Please design the floor of a bench heater weighing 4.6 kg. Positions are from the plate's centre, x to the right, y to the rear.

- Cover: 282 x 196 mm outside, walls 2.5 mm, standing on the plate; M4 screws from below at (-101, ±77), (38, ±77), (129.5, ±50).
- Posts of a hot pan: M4 screws from below at (-112, ±38) and (24, ±38). The pan's growth moves them 0.2 mm.
- Rubber feet: one M5 screw each, at (±122, ±74).
- Relay: M4 at (94, 18.2) and (94, 65.8).
- M4 press-in earth stud, 4 mm hole: (58, 84).
- Service access from below, closed by 6 mm plugs: (-44, 0) and (18, -8).
- Wires are tied down at (60, 48).

Cool air must enter behind the insulation, which ends at y = 63, and under the controller near (89, -40). Dry lab, wiped clean. 2,000 a year.

The plate must locate everything and let air in, so I use flat 1.5 mm DC01 steel, turret punched and powder coated. At 2,000 a year, standard punches avoid a dedicated press tool.

At 280 x 194 mm its edge stays 1 mm inside the cover's face, and the walls still bear on 1.5 mm of it.

Sheet this thin holds only about two turns of M4 or M5. Feet and relay therefore get 7.1 mm holes for clinched bushes. The cover and post screws pass through 4.5 mm holes, whose 0.25 mm a side covers the 0.2 mm that the hot pan moves.

Air enters by slots of 24 x 3 mm at 8 mm pitch, which leaves 5 mm webs: fifteen starting at y = 64, just clear of the insulation, and six under the controller. A bridge 5 mm wide is pressed up 3.5 mm from the sheet at (60, 48), so the cable tie needs no extra part.

The part in build123d (millimetres):

```python
"""Base."""

from build123d import *

FEET = [(x, y) for x in (-122, 122) for y in (-74, 74)]
BASE_T, BASE_INSET, BASE_R = 1.5, 1, 3
BUSH_D = 7.1
SLOT_L, SLOT_W, SLOT_PITCH = 24, 3, 8  # vents
BASE_VENTS = [(-30, 76, 15), (89, -40, 6)]  # x, y and count of each row
BRIDGE_L, BRIDGE_W, BRIDGE_H = 20, 5, 3.5  # for a cable tie
BRIDGE_AT = (60, 48)
PLUG_D = 6
STUD_AT = (58, 84)  # earth stud
RELAY_X, RELAY_Y, RELAY_PITCH = 94, 42, 47.6
RELAY_SCREWS = [(RELAY_X, RELAY_Y + side * RELAY_PITCH / 2) for side in (-1, 1)]
CLEAR = {3: 3.4, 4: 4.5}
WIDTH = 282
DEPTH = 196
BOSSES = [(x, side * y) for x, y in ((-101, 77), (38, 77), (129.5, 50)) for side in (-1, 1)]
WELL_X = -44
LOCK_AT = (62, -8)
SERVICE_HOLES = [(0, 0), LOCK_AT]
STANDOFFS = [(x, y) for x in (-68, 68) for y in (-38, 38)]

flat = BRIDGE_L / 2 - BRIDGE_H
with BuildPart() as base:
    with BuildSketch():
        RectangleRounded(WIDTH - 2 * BASE_INSET, DEPTH - 2 * BASE_INSET, BASE_R)
        for x, y, count in BASE_VENTS:
            with Locations((x, y)):
                with GridLocations(SLOT_PITCH, 0, count, 1):
                    SlotOverall(SLOT_L, SLOT_W, rotation=90, mode=Mode.SUBTRACT)
        with Locations(*BOSSES, *[(WELL_X + x, y) for x, y in STANDOFFS]):
            Circle(CLEAR[4] / 2, mode=Mode.SUBTRACT)
        with Locations(*FEET, *RELAY_SCREWS):
            Circle(BUSH_D / 2, mode=Mode.SUBTRACT)
        with Locations(STUD_AT):
            Circle(2, mode=Mode.SUBTRACT)
        with Locations(*[(WELL_X + x, y) for x, y in SERVICE_HOLES]):
            Circle(PLUG_D / 2, mode=Mode.SUBTRACT)
    extrude(amount=BASE_T)
    for z, mode in ((BASE_T, Mode.ADD), (0, Mode.SUBTRACT)):
        with BuildSketch(Plane.YZ.offset(BRIDGE_AT[0])):
            with Locations((BRIDGE_AT[1], z)):
                Polygon((-BRIDGE_L / 2, 0), (BRIDGE_L / 2, 0), (flat, BRIDGE_H), (-flat, BRIDGE_H), align=None)
        extrude(amount=BRIDGE_W / 2, both=True, mode=mode)

result = base.part
```
